The front camera of an underwater robot looks out of a metal housing through a clear window, down to 150 m.

- Housing: opening 74 × 21 mm, corners 4.5 mm. Round it lies a recess, 82 × 29 mm, corners 8.5 mm, 4 mm deep.
- Seal: an O-ring of 1.5 mm cord in the recess's floor, in a groove 1.15 mm deep, centred 2.2 mm outside the opening.
- Retainer: a flat frame, 6 mm thick, covers the recess and leaves the same 74 × 21 mm opening. The window should end level with its front, so that no dirt collects.
- Pressure: 15 bar from outside.
- Lens, lamp and a green laser look through it, so both faces must be optically clear.
- Temperature: from cold sea to 60 °C on a sunny deck.
- 30 a year.

Pressure pushes the window onto its seat, so its thickness over the 21 mm opening is what counts. A 4 mm plate that just filled the recess would be bent with 0.75 × 1.5 × 21² / 4² = 31 MPa, too much for acrylic under lasting load. Raising the middle through the frame makes it 10 mm thick, and the stress falls to 5 MPa. The raised part also ends level with the frame.

So it is a stepped block: a rim of 81.4 × 28.4 × 4 mm that lies on the O-ring, and a middle of 73.4 × 20.4 mm that stands 6 mm higher.

The play is 0.3 mm all round. Over 40 °C acrylic of this length grows by about 0.23 mm, so it never jams in the metal.

I mill only the outline and the step from 10 mm clear cast sheet, which is measured and picked, since its thickness varies. Both viewing faces stay as cast, and need no polishing.

CAD program (OpenSCAD, mm):

```openscad
// Camera window. Its rim lies on the O-ring, free to grow with the warmth; its middle is flush with the bezel.

$fn = 96;

BEZEL = [92, 34, 6];
CAMERA_POCKET = [74, 21, 40];
CAMERA_POCKET_R = 4.5;
WINDOW_RIM = 4;
WINDOW_RIM_T = 4;
WINDOW_PLAY = 0.3;

WINDOW_SEAT = -BEZEL[2] - WINDOW_RIM_T;

// The pocket's outline, grown by so much all round.
module camera_opening(wider = 0) {
    offset(r = CAMERA_POCKET_R + wider)
        square([CAMERA_POCKET[0] - 2 * CAMERA_POCKET_R, CAMERA_POCKET[1] - 2 * CAMERA_POCKET_R], center = true);
}

union() {
    translate([0, 0, WINDOW_SEAT])
        linear_extrude(WINDOW_RIM_T)
            camera_opening(WINDOW_RIM - WINDOW_PLAY);

    // The middle starts at the seat, so that it runs through the rim.
    translate([0, 0, WINDOW_SEAT])
        linear_extrude(WINDOW_RIM_T + BEZEL[2])
            camera_opening(-WINDOW_PLAY);
}
```
